Plastic covers on a robot's uprights are fixed with M3 x 8 screws beside a steel tube that is too narrow to take them. The tube's face is 30 mm wide; the covers have 3 mm walls, with their outer faces 6 mm off the tube and a flat inside at least 60 mm wide. Measured from the tube's centre line, some rows have a screw 21 mm to either side and others 10 mm to either side, where the tube has clearance holes for the screw tips. Fitters open these covers often, so the threads must last. The load is no more than the covers' own weight and knocks, indoors. There are eight rows on a robot, which makes 12,000 pieces a year.

Screws at 21 mm miss the 30 mm tube by 6 mm, so the part must bridge it and stick out on both sides. A flat steel strip welded across the tube does that, and steel threads outlast threads in plastic when covers come off often.

The gap fixes its thickness: 6 mm less the 3 mm cover wall leaves 3 mm. The cover then lies flat on the strip. That gives six turns of M3 thread, and the 8 mm screw goes right through.

I put all four holes, at 10 and 21 mm, in every strip. One piece then serves every row and cannot be welded on in the wrong place or the wrong way round. It measures 52 x 10 mm, which leaves 5 mm from the outer holes to the ends. It is laser cut from S235, tapped, and coated with the upright after welding. The two threads that each row uses are plugged for this, as a coat in them would jam the M3 screws.

CAD program (FreeCAD, mm):

```python
"""Cover strip."""

import FreeCAD as App
import Part
from FreeCAD import Vector

STRIP_FAR = 21
STRIP_NEAR = 10
STRIP_T = 3
SIDES = (-1, 1)


def oblong(w, h, t, r):
    """A plate centred on the origin in x and y, with its upright edges rounded by r."""
    plate = Part.makeBox(w, h, t, Vector(-w / 2, -h / 2, 0))
    upright = [e for e in plate.Edges if e.BoundBox.ZLength > t / 2]
    return plate.makeFillet(r, upright)


def holes(points, d, depth):
    return [Part.makeCylinder(d / 2, depth + 2, Vector(x, y, -1)) for x, y in points]


strip = oblong(2 * STRIP_FAR + 10, 10, STRIP_T, 2)
strip = strip.cut(holes([(s * x, 0) for x in (STRIP_NEAR, STRIP_FAR) for s in SIDES], 3, STRIP_T))

result = strip
Part.show(result)
```
